- Carries the turning first axis of a 63 kg robot arm, and houses its motor. 600 a year.
- Datum: first axis at floor level; x forward, z up.
- Floor: four M12 on a 160 mm square; two 8 mm pins at x 88, y ±45.
- Reducer: fixed ring on z 204, 88 mm pilot, twelve M6 from below on a 118 mm circle. Its 170 mm outer ring turns above z 215.
- The turning shoulder's underside is at z 252.
- Motor: 80 mm square, axis at x −143, hanging 142 mm below its plate at z 155. Plate screws: M5 at ±18, ±50 from that axis.
- Connector plate: 144 × 228 mm on x −230, centred at z 121. Lid: 134 × 148 mm on z 242, centred at x −162.
- Bottom cover: 168 mm disc, 3 mm thick, let into the foot; six M3 on a 154 mm circle. Cable bracket above it: two M4 from below at x 73, y ±11, on z 10.
- Lifted by M8 eye bolts.
- Loads: 1210 N·m tilt, 459 N·m twist; 2.4 kN·m tilt in a crash.
- Footprint limit 400 × 250 mm; indoor use.

The base is a round column for the reducer with a box behind it for the motor. Keeping the motor out of the column leaves room there for wiring.

A356, sand cast, suits 600 hollow bodies a year, and cores form the inside. Walls are 8 to 10 mm, thinning to 6 mm over the bolt niches, 4.5 mm in the floor over the rear of the bottom cover's recess, 4.4 mm round the 172 mm well, and 4 mm between the well and the motor box. The well gives the turning ring 1 mm of room all round.

A 14 mm deck carries the reducer. Its 88 mm bore centres the unit, and its underside is faced so that the twelve screws seat square. Two 12 mm ledges hold the motor plate, with the motor hanging between them.

The foot is 20 mm thick at the bolts. A crash puts about 2400 / (0.16 × 2) = 7.5 kN on each bolt of a pair. Niches in the box walls give the rear bolts room for a key.

Bosses behind the side pads give the M8 eye threads their 18 mm of depth. The column top at z 250 leaves a 2 mm running gap.

The model, in CadQuery:

```python
"""Base."""

import math
import cadquery as cq

DRAFT = 1.2  # degrees; every casting parts on its plane y = 0
STOCK = 3  # on cast faces that are machined
LEAD = 0.5  # lead-in chamfer
PITCH = {3: 0.5, 4: 0.7, 5: 0.8, 8: 1.25}
DRILL_POINT = 140
FOOT_HALF, FOOT_THICK, FOOT_CORNER = 100, 20, 10
FOOT_BOLTS, FOOT_HOLE = 80, 13.5  # four M12 on a 160 square
FOOT_PINS = [(88, -45), (88, 45)]  # 8 H7
REFERENCE_WIDTH = 96
COLUMN_R, COLUMN_FOOT_R, COLUMN_TOP, BASE_WALL = 91, 88, 250, 9
PAD_HEIGHT, PAD_FACE, PAD_WIDTH, PAD_HOLES = 150, 95, 24, (28, -52)  # lifting pads
EYE_THREAD, EYE_BOSS = 18, (22, 68)  # for M8 eye bolts DIN 580 or JIS B 1168; diameter and inner face of the bosses behind them
ORIGIN_HOLES, ORIGIN_HEIGHT = (0, 13.5), 240  # degrees round the column
BOX_REAR, BOX_HALF, BOX_TOP = 230, 76, 242  # motor and connector box
DECK_TOP, DECK_UNDER, WELL_D = 204, 190, 158  # seat of the J1 reducer
HATCH_D = 130
BOTTOM_COVER_D = 168
BOTTOM_RECESS = 3.5
TOP_COVER = (134, 148)
TOP_COVER_AT = -162
PANEL = (144, 228)
PANEL_AT = 121
BASE_BRACKET_AT, BASE_BRACKET_SEAT = 73, 10
BELT_PITCH, BELT_LENGTH, BELT_DRIVEN, BELT_DRIVER = 5, 475, 45, 30  # J1
J1_MOTOR_SEAT = 155
J1_REDUCER_D, J1_REDUCER_STEP, J1_REDUCER_INNER_D, J1_REDUCER_PCD = 170, 11, 140, 118
J1_PILOT = 88
BRACKET_HOLES = [(0, -11), (0, 11)]

ORIGIN = (0, 0, 0)
UP, DOWN = cq.Plane(ORIGIN, (1, 0, 0), (0, 0, 1)), cq.Plane(ORIGIN, (1, 0, 0), (0, 0, -1))
FRONT, REAR = cq.Plane(ORIGIN, (0, 1, 0), (1, 0, 0)), cq.Plane(ORIGIN, (0, -1, 0), (-1, 0, 0))
LEFT, RIGHT = cq.Plane(ORIGIN, (-1, 0, 0), (0, 1, 0)), cq.Plane(ORIGIN, (1, 0, 0), (0, -1, 0))
EARTH_SEAT = cq.Plane((-197, -52, 216), (0, 1, 0), (0, 0, 1))


def polar(r, angle):
    return r * math.cos(math.radians(angle)), r * math.sin(math.radians(angle))


def circle_of(pcd, count, phase):
    return [polar(pcd / 2, phase + k * 360 / count) for k in range(count)]


def shifted(points, u=0, v=0):
    return [(a + u, b + v) for a, b in points]


def corners(size, inset):
    return [(a * (size[0] / 2 - inset), b * (size[1] / 2 - inset)) for a in (-1, 1) for b in (-1, 1)]


def centres(pitch, length, driven, driver):
    """The centre distance at which a stock belt is tight."""
    straight = length - pitch * (driven + driver) / 2
    step = pitch * (driven - driver) / math.tau
    return (straight + math.sqrt(straight**2 - 8 * step**2)) / 4


MOTOR_AT = -centres(BELT_PITCH, BELT_LENGTH, BELT_DRIVEN, BELT_DRIVER)


def oblong(size, r):
    return cq.Sketch().rect(*size).vertices().fillet(r)


def prism(at, start, end, size, r, centre=(0, 0), taper=0):
    """A rounded rectangle drawn from level start to level end of a plane, narrowing by taper."""
    return (
        cq.Workplane(at).workplane(offset=start).center(*centre)
        .placeSketch(oblong(size, r)).extrude(end - start, taper=taper)
    )


def cylinder(d, start, end, points=((0, 0),)):
    return cq.Workplane("XY", origin=(0, 0, start)).pushPoints(list(points)).circle(d / 2).extrude(end - start)


def spun(points):
    """The solid that a half section (radius, z) sweeps round z."""
    return cq.Workplane("XZ").polyline(points).close().revolve(360, (0, 0, 0), (0, 1, 0))


def stepped_holes(at, top, points, d, full, drill, deep):
    """Holes of diameter d to the depth full, with the drill's end below."""
    form = spun([
        (0, 1), (d / 2, 1), (d / 2, -full), (drill / 2, -full), (drill / 2, -deep),
        (0, -deep - drill / 2 / math.tan(math.radians(DRILL_POINT / 2))),
    ]).val()
    return cq.Workplane(at).workplane(offset=top).pushPoints(points).eachpoint(lambda loc: form.moved(loc), True)


def tapped(at, top, points, size, depth, through=False):
    pitch = PITCH[size]
    drill = round(size - pitch + 0.001, 1)
    return stepped_holes(at, top, points, size, depth + through * 2 * pitch, drill, depth + (3.7 if through else 3) * pitch)


def reamed(at, top, points, d, depth):
    return stepped_holes(at, top, points, d, depth, round(d - 0.2, 1), depth + 0.6)


def box_plan(inset, rear):
    half = COLUMN_R - 4 - inset
    return [(-20, -half), (-20, half), (-rear, BOX_HALF - inset), (-rear, inset - BOX_HALF)]


def bolt_niches(grow):
    """Room for the rear foot bolts and their key."""
    plan = [(-60 + grow, 63 - grow), (-50 + grow, 110), (-108 - grow, 110), (-104 - grow, 63 - grow)]
    roof = [(0, FOOT_THICK - 4 - 3 * grow), (120, FOOT_THICK - 7 - 3 * grow), (120, 150 + grow), (0, 50 + grow)]
    upright = (
        cq.Workplane("XY", origin=(0, 0, -20)).polyline(plan).close().extrude(190)
        .edges("|Z and <Y").fillet(8 + grow)
    )
    niche = upright.intersect(cq.Workplane("YZ", origin=(-130, 0, 0)).polyline(roof).close().extrude(100))
    return niche.mirror("XZ", union=True)


def base_skin():
    column = spun([(0, -10), (COLUMN_FOOT_R, -10), (COLUMN_R, COLUMN_TOP + 10), (0, COLUMN_TOP + 10)])
    column = column.rotate((0, 0, 0), (0, 0, 1), 180)
    box = (
        cq.Workplane("XY", origin=(0, 0, -10)).polyline(box_plan(0, BOX_REAR)).close().extrude(COLUMN_TOP + 20)
        .intersect(
            cq.Workplane("XZ").center(-130, 0).placeSketch(oblong((300, 2 * BOX_TOP + 8), 4))
            .extrude(100, both=True, taper=DRAFT)
        )
    )
    plan = [(FOOT_HALF - 1, 0), (FOOT_HALF - 3.5, FOOT_HALF), (3.5 - FOOT_HALF, FOOT_HALF)]
    foot = (
        cq.Workplane("XY", origin=(0, 0, -10)).polyline(plan + [(-x, -y) for x, y in plan]).close().extrude(50)
        .edges("|Z and (>Y or <Y)").fillet(FOOT_CORNER)
        .intersect(cq.Workplane("XZ").rect(300, 2 * FOOT_THICK + 7).extrude(110, both=True, taper=DRAFT))
    )
    reference = (
        cq.Workplane("XZ").center(FOOT_HALF - 7, 0).placeSketch(oblong((20, 2 * FOOT_THICK), 2))
        .extrude(REFERENCE_WIDTH / 2, both=True, taper=DRAFT)
    )
    pad_size = (PAD_HOLES[0] - PAD_HOLES[1] + PAD_WIDTH + 6, PAD_WIDTH + 6)
    pads = prism(RIGHT, 72, PAD_FACE, pad_size, PAD_WIDTH / 2 + 2, (sum(PAD_HOLES) / 2, PAD_HEIGHT), 7)
    return (
        column.union(box)
        .cut(bolt_niches(0))
        .union(foot)
        .union(reference)
        # foot and column top, machined
        .intersect(cq.Workplane("XY").box(600, 300, COLUMN_TOP, centered=(True, True, False)))
        .union(pads.mirror("XZ", union=True))
        .union(prism(RIGHT, 78, 93, (50, 30), 5, (-5, 190), 5))  # seat of the rating plate
    )


def base_room():
    inner = COLUMN_FOOT_R - BASE_WALL + 1
    room = (
        cq.Workplane("XY", origin=(0, 0, 8)).polyline(box_plan(BASE_WALL - 1, BOX_REAR - 10)).close()
        .extrude(BOX_TOP - 18)
        .edges("|Z and <X").fillet(BASE_WALL - 1)
        .cut(cylinder(2 * COLUMN_R - 2, DECK_UNDER - STOCK, COLUMN_TOP))
        .cut(bolt_niches(BASE_WALL - 1))
    )
    for y in (-68, 68):
        room = room.cut(prism(UP, J1_MOTOR_SEAT - 12, J1_MOTOR_SEAT + STOCK, (64, 50), 6, (MOTOR_AT, y)))
    bosses = (
        cq.Workplane("XZ", origin=(0, -EYE_BOSS[1], 0)).pushPoints([(x, PAD_HEIGHT) for x in PAD_HOLES])
        .circle(EYE_BOSS[0] / 2).extrude(PAD_FACE - EYE_BOSS[1])
    )
    return (
        room
        .union(spun([
            (0, -12), (HATCH_D / 2, -12), (HATCH_D / 2, 20), (inner, 26), (inner + 1, DECK_UNDER - 9), (inner - 5, DECK_UNDER - STOCK),
            (J1_PILOT / 2 - STOCK, DECK_UNDER - STOCK), (J1_PILOT / 2 - STOCK, DECK_TOP + STOCK), (WELL_D / 2, DECK_TOP + STOCK),
            (WELL_D / 2 + 4, DECK_TOP + 8), (WELL_D / 2 + 4, COLUMN_TOP + 12), (0, COLUMN_TOP + 12),
        ]))
        .union(prism(UP, BOX_TOP - 20, COLUMN_TOP + 12, (112, 122), 12, (-154, 0)))
        .union(prism(REAR, BOX_REAR - 20, BOX_REAR + 12, (PANEL[0] - 36, PANEL[1] - 32), 10, (0, PANEL_AT)))
        .cut(bosses.mirror("XZ", union=True))
        .cut(prism(EARTH_SEAT, -9, 2, (36, 18), 4, (-10, 0)))
    )


BOTTOM_SCREWS = circle_of(154, 6, 30)
TOP_SCREWS = corners(TOP_COVER, 7)
PANEL_SCREWS = [(u, v) for u in (-63, 63) for v in (-105, 0, 105)]
PLATE_SLOTS = [(u, v) for u in (-18, 18) for v in (-50, 50)]

base = base_skin().cut(base_room())

# bottom cover, cable bracket and foot
base = (
    base
    .cut(cylinder(BOTTOM_COVER_D + 1, -1, BOTTOM_RECESS))
    .cut(prism(DOWN, -BASE_BRACKET_SEAT, 1 - BOTTOM_RECESS, (30, 38), 5.5, (67.5, 0)))
    .cut(tapped(DOWN, -BOTTOM_RECESS, BOTTOM_SCREWS, 3, 8))
    .cut(tapped(DOWN, -BASE_BRACKET_SEAT, shifted(BRACKET_HOLES, BASE_BRACKET_AT), 4, 7.5))
    .cut(cylinder(FOOT_HOLE, -1, FOOT_THICK + 3.5, corners((2 * FOOT_BOLTS, 2 * FOOT_BOLTS), 0)))
    .cut(reamed(DOWN, 0, FOOT_PINS, 8, 10))
)

# top cover seat and J1 reducer
base = (
    base
    .cut(prism(UP, BOX_TOP, BOX_TOP + 5, (152, 196), 11, (-169, 0)))
    .cut(cylinder(J1_REDUCER_D + 2, DECK_TOP + J1_REDUCER_STEP - 9, COLUMN_TOP + 1))
    .cut(cylinder(J1_REDUCER_INNER_D + 8, DECK_TOP, DECK_TOP + STOCK + 1))
    .cut(spun([
        (0, DECK_UNDER - 4), (J1_PILOT / 2, DECK_UNDER - 4), (J1_PILOT / 2, DECK_TOP - LEAD),
        (J1_PILOT / 2 + LEAD + 0.2, DECK_TOP + 0.2), (0, DECK_TOP + 0.2),
    ]))
    .cut(cylinder(J1_REDUCER_PCD + 14, DECK_UNDER - 6, DECK_UNDER))
    .cut(cylinder(6.6, DECK_UNDER - 0.5, DECK_TOP + 1, circle_of(J1_REDUCER_PCD, 12, 15)))
)

# motor ledges, top cover, earth and connector panel
base = (
    base
    .cut(prism(UP, J1_MOTOR_SEAT, J1_MOTOR_SEAT + STOCK + 1, (86, 118), 11, (MOTOR_AT, 0)))
    .cut(tapped(UP, J1_MOTOR_SEAT, shifted(PLATE_SLOTS, MOTOR_AT), 5, 12, True))
    .cut(tapped(UP, BOX_TOP, shifted(TOP_SCREWS, TOP_COVER_AT), 4, 10, True))
    .cut(prism(EARTH_SEAT, 0, 3, (30, 14), 6.5, (8, 0)))
    .cut(tapped(EARTH_SEAT, 0, [(0, 0)], 4, 9, True))
    .cut(tapped(REAR, BOX_REAR, shifted(PANEL_SCREWS, 0, PANEL_AT), 4, 12, True))
)

# reference face
base = base.cut(
    cq.Workplane("YZ", origin=(FOOT_HALF, 0, 0)).center(0, 10).rect(110, 30).extrude(4 * STOCK)
)

# origin marks
for angle in ORIGIN_HOLES:
    at = cq.Plane(ORIGIN, (*polar(1, angle + 90), 0), (*polar(1, angle), 0))
    base = base.cut(tapped(at, COLUMN_R, [(0, ORIGIN_HEIGHT)], 4, 5, True))

# foot bolt lands and lifting eyes
for at, way in ((LEFT, -1), (RIGHT, 1)):
    base = (
        base
        .cut(prism(at, FOOT_BOLTS - 14, FOOT_HALF + 1, (44, 20), 6.5, (way * (FOOT_BOLTS + 4), FOOT_THICK + 10)))
        .cut(prism(at, FOOT_BOLTS - 14, FOOT_HALF + 1, (38, 20), 6.5, (-way * (FOOT_BOLTS + 2), FOOT_THICK + 10)))
        .cut(tapped(at, PAD_FACE, [(way * x, PAD_HEIGHT) for x in PAD_HOLES], 8, EYE_THREAD))
    )

result = base
```
